A drone's plug-in battery needs an upper shell that protects two soft lithium cells and locks into the aircraft. Put the origin at the front edge of the joint with its flat lid, on the centre line, +y toward the tail. The lid is welded on, and a tongue on it, 17.2 mm wide and 0.6 mm high, enters the shell. The cells, each 16.5 x 63 x 6 mm, lie on each other from y = 10.1 on foam that needs 2 mm above the lid. A 16.6 x 13 x 1 mm board stands upright from y = 6.6 to 7.6, and its 13 x 5 mm socket faces forward, centred 3.3 mm up. The shell slides forward into a tunnel 19.6 mm wide at the joint, which narrows upward by 0.7 degrees a side, with rails 15.1 mm up, and stops against shoulders more than 7 mm off centre. A sprung catch, 7 mm wide from y = 29.7 back, has two lugs reaching 4.45 mm either side, 16.6 to 17.8 mm up, with front faces at y = 33.7 that lean by 10 degrees; it must snap in by itself and hold 73 N. Cells can catch fire if damaged. 20,000 a year.

Because of the cells I choose flame-retardant PC-ABS, moulded as a tub with 1 mm walls. It is 19.4 mm wide at the joint and narrows upward by the same 0.7 degrees a side, so it has 0.1 mm a side in the tunnel. Inside, 14 mm of height takes 12 mm of cells and the 2 mm of foam.

Ribs form an upright slot for the board, and the socket looks out through a window that is open down to the joint.

Two hooks on the roof catch the lugs over 1 mm of height. Ramps under their front edges press the catch down as the shell slides in, and the raked rear faces hold it. The undersides are formed from within, by two blades of the mould's core that pass through the roof, so no side action is needed. But the blades leave two slots of about 1.3 x 4 mm, which would lay the upper cell's soft pouch open. So before the cells go in, each slot is closed with a 1 mm thick plug of the same plastic, glued in from within. It is flush on both sides, as the cell lies under it and the lugs pass close above. The model shows the plugs in place, as one with the roof. Each hook bears on only 0.8 mm², which gives about 45 MPa at 73 N. That needs a drop test, which also tries the 1 mm roof around the hooks. The hooks' outer faces are 7.1 mm off centre, which makes their feet 2.4 x 3.5 mm. Each takes 36.5 N, 2.3 mm above the roof and 1.9 mm beside the foot's middle, which gives about 17 MPa in bending and 15 MPa of shear from twist, where PC-ABS yields at about 55 and 32 MPa. Feet only 0.88 mm thick would see 46 and 52 MPa, and could twist off. A foot so much thicker than the roof can hold a void, so the first mouldings are sawn through there.

A shallow thumb rest marks the tail, only 0.15 mm deep to spare the roof.

The model, in FreeCAD:

```python
"""Pack case. The brief's origin lies at y = -24.8, z = 25.4 here; the axes point the same way."""

import math
import FreeCAD as App
import Part
from FreeCAD import Vector

DRAFT = 0.7  # degrees, on all mouldings
SHUT_DRAFT = 3  # degrees, at a window's edge where the halves of a mould shut on each other
CATCH_END = 10.7
LUG_Y = 8.9
LUG_Z = (42, 43.2)
LUG_RAKE = math.tan(math.radians(10))
HOOK_X, HOOK_FRONT, HOOK_TOP, HOOK_RAMP, HOOK_BITE, HOOK_PLAY = (3.65, 4.6, 7.1), 5.4, 43.6, (2.2, 0.8), 1, 0.2
SLOT_RIB = 1
SLOT_PLAY = 0.1
BOARD_T = 1
PACK_HALF, PACK_FRONT, PACK_END, PACK_TOP, PACK_CORNER = 9.7, -24.8, 49.5, 40.4, 1.2
PACK_WALL = 1
LID_Z = 24.4
PACK_FILLET = PACK_WALL / 2  # in the case's inside corners
SEAM_Z = LID_Z + PACK_WALL
THUMB_HALF, THUMB_L, THUMB_DEEP = 4, 10, 0.15  # the thumb rest is as deep as the roof allows
CONTACT_Z = 28.7
CONTACT_BODY = (13, 5)
PACK_BOARD, PACK_BOARD_Y = (16.6, 13), -17.2


def oblong(x0, x1, y0, y1, z, radius=0):
    """A closed wire at z; radius rounds all its corners."""
    if not radius:
        return Part.makePolygon([Vector(x0, y0, z), Vector(x1, y0, z), Vector(x1, y1, z), Vector(x0, y1, z), Vector(x0, y0, z)])
    r, up = radius, Vector(0, 0, 1)
    return Part.Wire([
        Part.makeCircle(r, Vector(x0 + r, y0 + r, z), up, 180, 270),
        Part.makeLine(Vector(x0 + r, y0, z), Vector(x1 - r, y0, z)),
        Part.makeCircle(r, Vector(x1 - r, y0 + r, z), up, 270, 360),
        Part.makeLine(Vector(x1, y0 + r, z), Vector(x1, y1 - r, z)),
        Part.makeCircle(r, Vector(x1 - r, y1 - r, z), up, 0, 90),
        Part.makeLine(Vector(x1 - r, y1, z), Vector(x0 + r, y1, z)),
        Part.makeCircle(r, Vector(x0 + r, y1 - r, z), up, 90, 180),
        Part.makeLine(Vector(x0, y1 - r, z), Vector(x0, y0 + r, z)),
    ])


def drafted(x0, x1, y0, y1, z0, z1, radius=0, draft=DRAFT):
    """A plan at z0, drawn out to z1 and narrowing on its way."""
    less = abs(z1 - z0) * math.tan(math.radians(draft))
    start = oblong(x0, x1, y0, y1, z0, radius)
    end = oblong(x0 + less, x1 - less, y0 + less, y1 - less, z1, radius - less if radius else 0)
    return Part.makeLoft([start, end], True, True)


def leaning(x0, x1, y0, y1, foot, top, draft=SHUT_DRAFT):
    """A block of that plan at its top, which widens toward its foot."""
    more = (top - foot) * math.tan(math.radians(draft))
    return drafted(x0 - more, x1 + more, y0 - more, y1 + more, foot, top, draft=draft)


def across_x(points, half):
    """A profile in y and z, drawn out to both sides."""
    wire = Part.makePolygon([Vector(-half, y, z) for y, z in points + points[:1]])
    return Part.Face(wire).extrude(Vector(2 * half, 0, 0))


def both_sides(part):
    return [part, part.mirror(Vector(0, 0, 0), Vector(1, 0, 0))]


def hook_window():
    """Through the roof and up to a hook's underside, whose ramp of 20 degrees presses the catch down."""
    (inner, upright, _), (run, rise), low = HOOK_X, HOOK_RAMP, LUG_Z[1] - HOOK_BITE
    window = leaning(inner - 0.05, upright - 0.05, HOOK_FRONT - 0.05, LUG_Y + 0.1, PACK_TOP - PACK_WALL - 0.1, HOOK_TOP)
    return window.common(across_x([(HOOK_FRONT - run, SEAM_Z), (HOOK_FRONT - run, low + 2 * rise), (HOOK_FRONT + run, low), (CATCH_END, low), (CATCH_END, SEAM_Z)], PACK_HALF))


def pack_room():
    roof = PACK_TOP - PACK_WALL
    room = drafted(-PACK_HALF + PACK_WALL, PACK_HALF - PACK_WALL, PACK_FRONT + PACK_WALL, PACK_END - PACK_WALL, SEAM_Z, roof)
    room = room.makeFillet(PACK_FILLET, [e for e in room.Edges if e.CenterOfMass.z > SEAM_Z + 0.01])
    for y in (PACK_BOARD_Y + SLOT_PLAY, PACK_BOARD_Y - BOARD_T - SLOT_PLAY - SLOT_RIB - 0.2):
        room = room.cut(both_sides(drafted(PACK_BOARD[0] / 2 - 1, PACK_HALF + 1, y, y + SLOT_RIB + 0.2, roof, SEAM_Z + 1)))
    room = room.fuse(leaning(-CONTACT_BODY[0] / 2 - 0.15, CONTACT_BODY[0] / 2 + 0.15, PACK_FRONT - 1, PACK_FRONT + 2, SEAM_Z, CONTACT_Z + CONTACT_BODY[1] / 2 + 0.3))
    return room.fuse(both_sides(hook_window())).removeSplitter()


def make_pack_case():
    back = lambda z: (LUG_Y - HOOK_PLAY + (LUG_Z[1] - z) * LUG_RAKE, z)
    low = LUG_Z[1] - HOOK_BITE
    hook = drafted(HOOK_X[0], HOOK_X[2], HOOK_FRONT, back(low)[0] + 0.05, PACK_TOP - 0.1, HOOK_TOP)
    hook = hook.cut(across_x([back(low - 0.5), back(HOOK_TOP + 1), (CATCH_END, HOOK_TOP + 1), (CATCH_END, low - 0.5)], PACK_HALF))

    case = drafted(-PACK_HALF, PACK_HALF, PACK_FRONT, PACK_END, SEAM_Z, PACK_TOP, PACK_CORNER)
    case = case.makeChamfer(0.6, [e for e in case.Edges if e.CenterOfMass.z > PACK_TOP - 0.01])
    case = case.fuse(both_sides(hook)).removeSplitter()
    case = case.cut(pack_room())
    # The mould's blades leave a slot in the roof under each hook. Plugs glued in from within close them, drawn here as one with the roof
    case = case.fuse(both_sides(drafted(HOOK_X[0] - 0.4, HOOK_X[1] + 0.4, HOOK_FRONT - 0.5, LUG_Y + 0.6, PACK_TOP - PACK_WALL, PACK_TOP))).removeSplitter()
    case = case.cut(across_x([(PACK_END - THUMB_L, PACK_TOP), (PACK_END, PACK_TOP - THUMB_DEEP), (PACK_END, PACK_TOP)], THUMB_HALF))  # thumb rest
    case = case.cut(Part.Face(oblong(-4.5, 4.5, 20.5, 27, PACK_TOP, 1.2)).extrude(Vector(0, 0, -0.08)))  # badge recess
    return case.removeSplitter()


result = make_pack_case()
Part.show(result)
```
